A walking trainer moves each thigh through a rigid metal cuff, and something soft must lie between cuff and leg.
- The cuff's inside is part of a cylinder of 86 mm radius. It spans 110° and is 74 mm high, with corners rounded to 12 mm.
- Five M4 screw heads lie flush in that surface.
- The drive can press the thigh against the cuff with up to 530 N for a moment.
- The cuff's edges must not reach the skin.
- Keep a bore of at least 155 mm for the thigh.
- It is wiped between patients and replaced when worn. The same piece should fit both legs.
- 240 a year, plus spares.

Foam sheet 5 mm thick is cut flat with a die and bent into the cuff as it is glued. Nothing has to be moulded, and a worn piece is cheap to replace.

At 5 mm it leaves a bore of 162 mm, more than the thigh needs, and it covers the screw heads without a break. No holes are made in it, which also makes it easier to wipe.

It spans 112° and is 80 mm high, so it stands 3 mm past the cuff's top and bottom and about 1.5 mm past each end. The leg therefore meets foam before it meets the metal's edge. The corners are rounded to 12 mm, like the cuff's.

The outline is symmetrical, so left and right legs take the same piece.

The part in CadQuery (millimetres):

```python
"""Thigh liner."""

import math
import cadquery as cq

CUFF_WALL = 4
LINER_T = 5
CUFFS = {"thigh": dict(reach=120, r=90, arc=(-30, 80), top=6, bottom=-68, strap=-31, screws=-6, tail=90), "shin": dict(reach=108, r=74, arc=(-158, 35), top=96, bottom=-58, strap=30, screws=0, tail=60)}


def polar(r, angle):
    return r * math.cos(math.radians(angle)), r * math.sin(math.radians(angle))


def sector(outer, thick, first, last):
    """A piece of a ring about the origin, anticlockwise between two angles."""
    inner = outer - thick
    middle = (first + last) / 2
    return (
        cq.Workplane("XY")
        .moveTo(*polar(outer, first))
        .threePointArc(polar(outer, middle), polar(outer, last))
        .lineTo(*polar(inner, last))
        .threePointArc(polar(inner, middle), polar(inner, first))
        .close()
    )


outer = CUFFS["thigh"]["r"] - CUFF_WALL
thick = LINER_T
angle = 112
height = 80

pad = (
    sector(outer, thick, -angle / 2, angle / 2)
    .extrude(height)
    .translate((0, 0, -height / 2))
    .edges("%LINE and (not |Z)")
    .fillet(12)
)

result = pad
```
